When a 250 A knife switch opens, an arc forms at the blades' tips, about 40 mm from the shaft. A stack of these parts must draw the arc outward, divide it and cool it.
- Each lies radially to the shaft, 6 degrees from the next, eight to a chute.
- Two insulating cheeks, 1.5 mm thick and 22 mm apart, must hold it permanently. They have round 3.2 mm holes, at 41 and 50 mm from the shaft on one side and at 45.5 mm on the other. Alternate parts are turned over.
- A pair of blades sweeps through the middle. Their outer faces are 5.1 mm either side of centre and their tips 42 mm from the shaft. Fixed contacts, 3 mm thick, end 41.5 mm to the front and rear, with edges 17.5 mm above and below the shaft. Nothing may touch them.
- The chute's outer wall begins 65.3 mm from the shaft.
- Switch output is 20,000 a year, which takes 960,000 of these.

Steel is magnetic, so it pulls the arc in, and it soaks up heat. I blank the plate from 1.5 mm sheet and zinc plate it.

It is 22 mm wide and runs from 37 to 54 mm from the shaft. Two legs reach in past the place where the arc starts. The notch between them is 14 mm wide, which leaves 1.9 mm beside the blades. From 43 mm it narrows to a root near 48 mm, beyond the blades' tips, and leads the arc into the solid back of the plate.

Three tabs pass through the cheeks and are staked to heads 4 mm wide, which cannot pull back through 3.2 mm holes. A 2.6 x 1.5 mm tab is 3.0 mm across its corners, so a round hole takes it at any angle. With two tabs on one edge and one on the other, turning alternate plates over staggers the holes. In one row at 41 mm they would be only 1.1 mm apart.

The part in build123d (millimetres):

```python
"""Splitter plate."""

from build123d import *

CHUTE_W = 25
CHEEK_T = 1.5
PLATE_T, PLATE_IN, PLATE_OUT = 1.5, 37, 54
PLATE_NOTCH, NOTCH_KNEE, NOTCH_ROOT = 14, 43, 48  # round the blades' tips and the fixed contacts' ends
TABS = ((41, 50), (45.5,))  # on a plate's two edges; every other plate is turned over
TAB_W = 2.6
HEAD_W = 4
HEAD_H = 0.6
CHUTE_GAP = CHUTE_W - 2 * CHEEK_T


def outline(corners):
    """A face through corners (x, y, radius)."""
    with BuildSketch() as sketch:
        with BuildLine():
            Polyline([c[:2] for c in corners], close=True)
        make_face()
        for x, y, r in corners:
            if r:
                fillet(sketch.vertices().sort_by_distance((x, y, 0))[0], r)
    return sketch.sketch


def tabbed(places, width, gap, out):
    """Corners along an edge at x = gap, with tabs that stand out to x = out."""
    return [(x, at + side * width / 2, 0) for at in places for x, side in ((gap, -1), (out, -1), (out, 1), (gap, 1))]


def plate_outline(proud):
    """A splitter plate, Y outward from the shaft, with tabs that stand proud of the cheeks."""
    side = CHUTE_GAP / 2
    right, left = ([(PLATE_NOTCH / 2, NOTCH_KNEE, 2), (PLATE_NOTCH / 2, PLATE_IN, 1), (side, PLATE_IN, 1), *tabbed(tabs, TAB_W, side, CHUTE_W / 2 + proud), (side, PLATE_OUT, 1)]
                   for tabs in TABS)
    return [(0, NOTCH_ROOT, 1.5), *right, *[(-x, y, r) for x, y, r in reversed(left)]]


def flat(corners, thickness, holes=(), windows=()):
    with BuildPart() as sheet:
        with BuildSketch():
            add(outline(corners))
            for x, y, d in holes:
                with Locations((x, y)):
                    Circle(d / 2, mode=Mode.SUBTRACT)
            for window in windows:
                add(outline(window), mode=Mode.SUBTRACT)
        extrude(amount=thickness / 2, both=True)
    return sheet.part


with BuildPart() as plate:
    add(flat(plate_outline(0), PLATE_T))
    with Locations([(side * (CHUTE_W + HEAD_H) / 2, r) for side, tabs in zip((1, -1), TABS) for r in tabs]):
        Box(HEAD_H, HEAD_W, PLATE_T)  # the tabs, staked

result = plate.part
```
